A drone's spray tank weighs 18 kg when full and hangs on two of these, one at each side; with 2 g in flight each bears 177 N. That comes to 400 pieces a year.

Heights are from the top of the deck plate, distances from the machine's centre plane. The tank's side stands at 105 mm. In it is a level groove, 113 mm long, from height 28.5 to 42.5, whose floor lies at 92 mm. The groove's roof is the surface to carry. The deck offers two M3 screws at 123 mm, 90 mm apart and centred on the groove. The tank is already in place when the bracket goes in, so it has to enter the groove from the side. It gets wet with spray, and the tank's soft plastic must not be cut or dented.

The section is the same along the whole length, so I have it extruded in 6063, sawn to 106 mm and drilled in a jig. Anodising protects it from spray.

A foot 4 mm thick lies on the deck, and a 3 mm web rises 3 mm clear of the tank. From it a channel-shaped tongue reaches into the groove, to 0.6 mm short of its floor. The tongue's flat top, at 42.5 mm, carries the groove's roof over almost the whole length, so the plastic sees a low pressure. There is 0.6 mm of play under the tongue, which lets it slide in sideways.

Square corners would cut the tank, and so would the sharp ends that the saw leaves under the groove's roof; the plastic needs a round of at least 0.5 mm. The die therefore rounds every corner of the section to 0.8 mm, and the edges of the sawn ends are deburred and rounded to 0.5 mm before anodising. The corners have the larger radius so that the round of the ends can follow them without a break.

If all the load sat at the tongue's tip, the 2.5 mm lower flange would see 177 x 15.4 N mm on a section modulus of 110 mm³, or 25 MPa. That is far below the alloy's yield. Each bracket is symmetrical end to end, so one part serves both sides.

CAD program (FreeCAD, mm):

```python
"""Tank bracket. Its tongue carries the tank by the groove in its side.

z = 0 lies 26.5 mm below the top of the deck plate; x = 0 is the machine's centre plane.
"""

import FreeCAD as App
import Part
from FreeCAD import Vector

SIDES = (1, -1)
CLEAR = {3: 3.4, 4: 4.5, 5: 5.5}  # clearance holes
PLATE_T, DECK = 2.5, 24  # the deck plate's thickness, and the height of its underside
TOP = DECK + PLATE_T
BRACKET_X, BRACKET_Y, BRACKET_L, BRACKET_FOOT = 123, 45, 106, 4
TANK_HALF = 105
GROOVE_X = 92
GROOVE_Z = 62
GROOVE_H = 14
CORNER_R, END_R = 0.8, 0.5  # the section's corners and the edges of the sawn ends, rounded to spare the tank


def bracket_section():
    low, high, tip, web = GROOVE_Z - GROOVE_H / 2 + 0.6, GROOVE_Z + GROOVE_H / 2, GROOVE_X + 0.6, TANK_HALF + 3
    return [(web, TOP), (BRACKET_X + 8, TOP), (BRACKET_X + 8, TOP + BRACKET_FOOT), (web + 3, TOP + BRACKET_FOOT), (web + 3, low + 2.5), (tip + 2.5, low + 2.5),
            (tip + 2.5, high - 2.5), (TANK_HALF, high - 2.5), (TANK_HALF, high), (tip, high), (tip, low), (web, low)]


points = [Vector(x, BRACKET_L / 2, z) for x, z in bracket_section()]
outline = Part.Face(Part.makePolygon(points + points[:1]))
bracket = outline.extrude(Vector(0, -BRACKET_L, 0))
corners = [e for e in bracket.Edges if abs(e.CenterOfMass.y) < 0.01]
bracket = bracket.makeFillet(CORNER_R, corners)
ends = [e for e in bracket.Edges if abs(e.CenterOfMass.y) > BRACKET_L / 2 - 0.01]
bracket = bracket.makeFillet(END_R, ends)
for s in SIDES:
    bracket = bracket.cut(Part.makeCylinder(CLEAR[3] / 2, BRACKET_FOOT, Vector(BRACKET_X, s * BRACKET_Y, TOP)))

result = bracket
Part.show(result)
```
